At the tip of each robot flipper a free-running idler turns the track round. Four per robot makes 240 a year.

The track is 80 mm wide and 1,134 mm long at its cords, which lie 3 mm above the inner face. At the flipper's pivot the cords run at a radius of 107 mm. The idler's axle is 315 mm from the pivot, with some adjustment. Lugs inside the track are 33 mm wide at the root and 22 high, with flanks sloping 19 degrees; the idler must clear them and keep the track central.

It runs on two 15 x 32 x 9 mm sealed bearings, whose outer faces must be 76 mm apart. The side plates are 86 mm apart. It turns at about 275 rpm with the track motors at their rated load and about 360 rpm without load, and a hard landing puts 1.6 kN on it. It works in mud, water and grit, without grease.

The track's length gives the diameter. With the cords at 50 mm radius, two runs of 309.8 mm and wraps of 375 and 139 mm make 1,134 mm, so the rims are 94 mm across.

I turn it from acetal rod: it does not rust, takes up little water, is light at the end of the arm and needs no mould for 240 a year.

A groove between the rims takes the lugs. It is 36 mm wide at the mouth, 1.5 mm more than the lug on each side, and its sloping walls steer the track back to the middle. It is 26 mm deep, so the lugs never touch bottom.

The rims are 60 mm wide overall, with an 8 mm hub at each end to bring the bearings to 76 mm. Their seats are 31.9 mm, a press fit. On landing each seat carries 800 / (32 x 9) = 2.8 MPa, which is low for acetal. The 28 mm bore between them leaves a shoulder for each bearing.

The model, in build123d:

```python
"""Tip idler."""

import math
from build123d import *

ROLLER_HUB = 42
GROOVE_D, GROOVE_MOUTH, GROOVE_FLAT = 42, 36, 20
IDLER_D, IDLER_W, IDLER_HUB_L = 94, 60, 8
IDLER_L = IDLER_W + 2 * IDLER_HUB_L
SMALL_OD = 32
SMALL_W = 9
ROLLER_BORE = 28
ROLLER_TIGHT = 0.1


def chamfered(points):
    """A closed section's (diameter, z) corners, with those that name a chamfer cut back."""
    out = []
    for before, point, after in zip(points[-1:] + points[:-1], points, points[1:] + points[:1]):
        if len(point) == 2:
            out.append(point)
            continue
        for other in (before, after):
            dr, dz = (other[0] - point[0]) / 2, other[1] - point[1]
            share = point[2] / math.hypot(dr, dz)
            out.append((point[0] + 2 * dr * share, point[1] + dz * share))
    return out


def section(points):
    """Half the section of a round piece, to be revolved about z."""
    with BuildSketch(Plane.XZ, mode=Mode.PRIVATE) as half:
        Polygon(*[(d / 2, z) for d, z in chamfered(points)], align=None)
    return half.sketch


def spool(d, wide, before, after):
    """A roller's outside: hub, rim, the groove for the lugs, rim, and a second hub if it has one."""
    middle, end = before + wide / 2, before + wide
    rims = [(d, before, 1.5), (d, middle - GROOVE_MOUTH / 2), (GROOVE_D, middle - GROOVE_FLAT / 2), (GROOVE_D, middle + GROOVE_FLAT / 2), (d, middle + GROOVE_MOUTH / 2), (d, end, 1.5)]
    return [(ROLLER_HUB, 0, 0.5), (ROLLER_HUB, before), *rims] + ([(ROLLER_HUB, end), (ROLLER_HUB, end + after, 0.5)] if after else [])


def seats(long, sunk=0):
    """A roller's inside, from the top: a press seat for a 6002 at each end. Each bearing is also shut in between its seat's floor and the axle's stop."""
    seat, bore = SMALL_OD - ROLLER_TIGHT, ROLLER_BORE
    return [(seat, long, 0.5), (seat, long - sunk - SMALL_W), (bore, long - sunk - SMALL_W), (bore, SMALL_W), (seat, SMALL_W), (seat, 0, 0.5)]


IDLER = spool(IDLER_D, IDLER_W, IDLER_HUB_L, IDLER_HUB_L) + seats(IDLER_L)

with BuildPart() as idler:
    revolve(section(IDLER), Axis.Z)

result = idler.part
```
